A robot's wrist needs a forked body that rolls with the forearm's drive and carries the bending axis. The datum is the wrist centre, with x toward the forearm and y along the bending axis.

- The roll reducer's output is at x = 194: 96 mm across, eight M6 on a 64 mm circle. A 25 mm cable sleeve enters on its axis.
- The bending reducer is 104 mm across, with an 84 mm pilot and 12 M4 on 94, seated at y = 57.
- Opposite, at y = −57, a hollow pivot has a 66 mm pilot and six M4 on 77.
- The part that swings between them reaches from y = −42 to 44.
- A motor, 60 mm square and 114 mm long, lies across at x = 140 and needs ±1 mm for its belt. It hangs on a plate that seats at y = 57, with four M4 at x = 128 and 142, z = ±38.

Covers close both sides, each with four M4 at x = 66, z = ±48 and x = 172, z = ±36. A lid closes the fork's root at x = 102, with four M4 at y = ±37, z = ±40. A plate for the motors' plugs takes two M4 in the face at y = −57, at x = 66.5 and 91.5, z = 5. Bending torque peaks at 137 N m, roll torque at 150 N m. 300 per year.

Fork, motor room and cable way are wanted in one stiff, light piece, so I choose an A356 sand casting, heat-treated. A single core forms the gap, the motor's room and both side pockets.

The gap is 98 mm, which leaves 7 and 5 mm beside the swinging part. Each fork cheek is 8 mm thick, from the gap at 49 to the seat at 57. The peak torque puts only 137/0.047/12 = 240 N on each reducer screw.

The body is 116 mm high round the bending axis. The pocket there is 105 mm across, so the reducer clears by 0.5 mm and a 5.5 mm rim remains. The motor's length just fills the 114 mm between the pocket floors. Its milled opening is 68 × 66 mm, which allows the belt travel.

The rear wall is 14.5 mm thick at the roll reducer's seat, and is spot-faced to 10 mm under the screws. The side faces at y = ±66 are milled flat for the covers.

The model, in CadQuery:

```python
"""Wrist housing."""

import math
import cadquery as cq

PITCH = {4: 0.7}
CLEAR = {6: 6.6}
MARK = 2  # width and depth of the notches that line up at the zero of an axis
WAYS = {"+x": (1, 0, 0), "-x": (-1, 0, 0), "+y": (0, 1, 0), "-y": (0, -1, 0)}


def facing(way, level):
    """A workplane whose z looks that way."""
    origin, x_dir = ((level, 0, 0), (0, 1, 0)) if way[1] == "x" else ((0, level, 0), (1, 0, 0))
    return cq.Workplane(cq.Plane(origin, x_dir, WAYS[way]))


def corners(u, v, at=(0, 0)):
    return [(at[0] + a * u, at[1] + b * v) for a, b in ((-1, -1), (1, -1), (1, 1), (-1, 1))]


def rounded(u0, u1, v0, v1, r):
    return [(u0 + r, v0 + r, r), (u1 - r, v0 + r, r), (u1 - r, v1 - r, r), (u0 + r, v1 - r, r)]


def outline(sketch, circles):
    """Arcs and their tangents, anticlockwise round circles (u, v, r); r is negative in a hollow."""
    def on(circle, angle):
        u, v, r = circle
        return u + r * math.cos(angle), v + r * math.sin(angle)

    pairs = list(zip(circles, circles[1:] + circles[:1]))
    normals = [math.atan2(q[1] - p[1], q[0] - p[0]) - math.acos((p[2] - q[2]) / math.hypot(q[0] - p[0], q[1] - p[1])) for p, q in pairs]
    sketch = sketch.moveTo(*on(circles[0], normals[-1]))
    for k, (p, q) in enumerate(pairs):
        a, b = normals[k - 1], normals[k]
        sweep = (b - a) % math.tau if p[2] > 0 else -((a - b) % math.tau)
        sketch = sketch.threePointArc(on(p, a + sweep / 2), on(p, b)).lineTo(*on(q, b))
    return sketch.close()


def prism(circles, a, b, axis):
    """An outline in (y, z) or (x, z), extruded from a to b along x or y."""
    if axis == "x":
        return outline(cq.Workplane("YZ", origin=(a, 0, 0)), circles).extrude(b - a)
    return outline(cq.Workplane("XZ", origin=(0, a, 0)), circles).extrude(a - b)


def turned(profile, axis):
    """A profile of (radius, level) revolved about x or y."""
    return cq.Workplane({"x": "YX", "y": "XY"}[axis]).polyline(profile).close().revolve(360, (0, 0), (0, 1))


def bore(d, a, b, axis, lead):
    """A bore from its mouth at a to b, with a lead-in chamfer."""
    return turned([(0, a), (d / 2 + lead, a), (d / 2, a + math.copysign(lead, b - a)), (d / 2, b), (0, b)], axis)


def tapped(body, place, points, d, reach):
    """Blind threads for screws that reach so far in, drilled two and a half pitches deeper."""
    depth = reach + math.ceil(1.5 * PITCH[d])
    return body.copyWorkplane(place).pushPoints(points).cboreHole(d - PITCH[d], d, depth, depth + math.ceil(2.5 * PITCH[d]))


J4_OUT_D, J4_OUT_PCD = 96, 64
J5_PILOT, J5_PCD, J5_COUNT = 84, 94, 12
OUTPUT_SCREWS = 8
BELT_PITCH = 5
SMALL_TEETH, LARGE_TEETH = 24, 30
J5_BELT_TEETH = 83
SMALL_R, LARGE_R = (n * BELT_PITCH / math.tau for n in (SMALL_TEETH, LARGE_TEETH))


def belt_centres(teeth):
    straight = (teeth - (SMALL_TEETH + LARGE_TEETH) / 2) * BELT_PITCH
    return (straight + math.sqrt(straight**2 - 8 * (LARGE_R - SMALL_R) ** 2)) / 4


SLOT_PLAY = 2
WRIST_LENGTH = 194  # wrist centre to the output of J4
WRIST_REAR = WRIST_LENGTH + 2
SLEEVE_BEARING = (25, 32, 4)
FORK_R, FORK_GAP, FORK_Y, POCKET_Y, CROTCH_X, CROTCH_WINDOW = 58, 49, 66, 57, 102, 84
POCKET = [(0, 0, 52.5), (66, -66, -28), (132, 0, 48), (66, 66, -28)]
J4_OUTPUT_GRIP, J4_OUTPUT_SUNK = 10, 7
J4_OUTPUT_SINK = 18
HEAD_RELIEF = (112, WRIST_LENGTH - 1.5)  # diameter and level of the step that clears the heads of the reducer's screws
WRIST_MARK = [(0, 59, MARK / 2), (0, 67, MARK / 2)]
FORK_MARK = [(FORK_GAP - 2, 0, MARK / 2), (FORK_Y + 2, 0, MARK / 2)]
PLUG_NOTCH = (14, 46)  # over the motor of J5, for its leads
MOTOR_WAY, MOTOR_WAY_R, MOTOR_WAY_DEPTH = 33, 7, 12  # milled round the motor's flange: half width, corner, depth
J5_MOTOR_X = belt_centres(J5_BELT_TEETH)
J5_MOTOR_WAY = rounded(J5_MOTOR_X - MOTOR_WAY - SLOT_PLAY / 2, J5_MOTOR_X + MOTOR_WAY + SLOT_PLAY / 2, -MOTOR_WAY, MOTOR_WAY, MOTOR_WAY_R)
MOTOR_PLATE_HOLES = corners(7, 38, (J5_MOTOR_X - 5, 0))
SIDE_COVER_HOLES = [(x, s * z) for x, z in ((66, 48), (172, 36)) for s in (-1, 1)]
CROTCH_HOLES = corners(37, 40)
TRUNNION_PILOT = 66
TRUNNION_PCD, TRUNNION_COUNT = 77, 6
LATCH_X = [54 + 25 * k for k in range(4)]
PLUG_PLATE_HOLES = [((a + b) / 2, 5) for a, b in zip(LATCH_X, LATCH_X[1:3])]
BODY_ROOM = 32


def wrist_housing_pattern():
    profile = [(0, -70), (89, -70), (88, 150), (85, 178), (58, WRIST_REAR), (0, WRIST_REAR)]
    return prism([(0, 0, FORK_R), (190, 0, FORK_R + 6)], -FORK_Y, FORK_Y, "y").intersect(turned(profile, "x"))


def wrist_housing_core():
    gap = (
        cq.Workplane("XZ")
        .polyline([(-70, -70), (CROTCH_X + 14, -70), (CROTCH_X, -50), (CROTCH_X, 50), (CROTCH_X + 14, 70), (-70, 70)])
        .close()
        .extrude(FORK_GAP, both=True)
    )
    room = prism(rounded(CROTCH_X + 6, WRIST_LENGTH - 14.5, -50, 50, 10), 9 - POCKET_Y - 2, POCKET_Y - 9 + 2, "y").intersect(
        prism(rounded(-50, 50, -50, 50, 26), CROTCH_X, WRIST_LENGTH, "x")
    )
    window = cq.Workplane("YZ", origin=(CROTCH_X - 1, 0, 0)).circle(CROTCH_WINDOW / 2).extrude(11)
    motor = prism(rounded(J5_MOTOR_X - MOTOR_WAY, J5_MOTOR_X + MOTOR_WAY, -BODY_ROOM, BODY_ROOM, 12), -FORK_Y, FORK_Y, "y")
    notch = prism(rounded(J5_MOTOR_X - PLUG_NOTCH[0], J5_MOTOR_X + PLUG_NOTCH[0], 20, PLUG_NOTCH[1], 6), -POCKET_Y - 2, -12, "y")
    return gap.union(room).union(window).union(motor).union(notch)


housing = wrist_housing_pattern().cut(wrist_housing_core())
for s in (-1, 1):
    housing = housing.cut(prism(POCKET, s * POCKET_Y, s * FORK_Y, "y"))
housing = (
    housing.cut(prism(J5_MOTOR_WAY, POCKET_Y - MOTOR_WAY_DEPTH, FORK_Y, "y"))
    .cut(bore(J5_PILOT, POCKET_Y, FORK_GAP, "y", 0.5))
    .cut(bore(TRUNNION_PILOT, -POCKET_Y, -FORK_GAP, "y", 0.5))
    .cut(bore(J4_OUT_D + 0.04, WRIST_REAR, WRIST_LENGTH, "x", 0.5))
    .cut(bore(SLEEVE_BEARING[0], WRIST_LENGTH, WRIST_LENGTH - 16, "x", 0.3))
    .cut(cq.Workplane("YZ", origin=(HEAD_RELIEF[1], 0, 0)).circle(100).circle(HEAD_RELIEF[0] / 2).extrude(10))
    .cut(prism(WRIST_MARK, HEAD_RELIEF[1], HEAD_RELIEF[1] - MARK, "x"))
    .cut(prism(FORK_MARK, -FORK_R, -FORK_R + MARK, "x"))
)

# clearance holes for the output screws of J4, with their heads inside the housing
housing = (
    housing.copyWorkplane(facing("-x", WRIST_LENGTH - J4_OUTPUT_GRIP - J4_OUTPUT_SUNK))
    .polarArray(J4_OUT_PCD / 2, 180 / OUTPUT_SCREWS, 360, OUTPUT_SCREWS)
    .cboreHole(CLEAR[6], J4_OUTPUT_SINK, J4_OUTPUT_SUNK, J4_OUTPUT_SUNK + J4_OUTPUT_GRIP + 0.01)
)

# threads through the walls of the fork
through = POCKET_Y - FORK_GAP + 0.01
housing = housing.copyWorkplane(facing("+y", POCKET_Y)).polarArray(J5_PCD / 2, 15, 360, J5_COUNT).hole(4, through)
housing = housing.copyWorkplane(facing("-y", -POCKET_Y)).polarArray(TRUNNION_PCD / 2, 0, 360, TRUNNION_COUNT).hole(4, through)
housing = housing.copyWorkplane(facing("-y", -POCKET_Y)).pushPoints(PLUG_PLATE_HOLES).hole(4, through)

# blind threads
housing = tapped(housing, facing("-x", CROTCH_X), CROTCH_HOLES, 4, 6)
housing = tapped(housing, facing("+y", POCKET_Y), MOTOR_PLATE_HOLES, 4, 8)
housing = tapped(housing, facing("+y", FORK_Y), SIDE_COVER_HOLES, 4, 7)
housing = tapped(housing, facing("-y", -FORK_Y), SIDE_COVER_HOLES, 4, 7)

result = housing
```
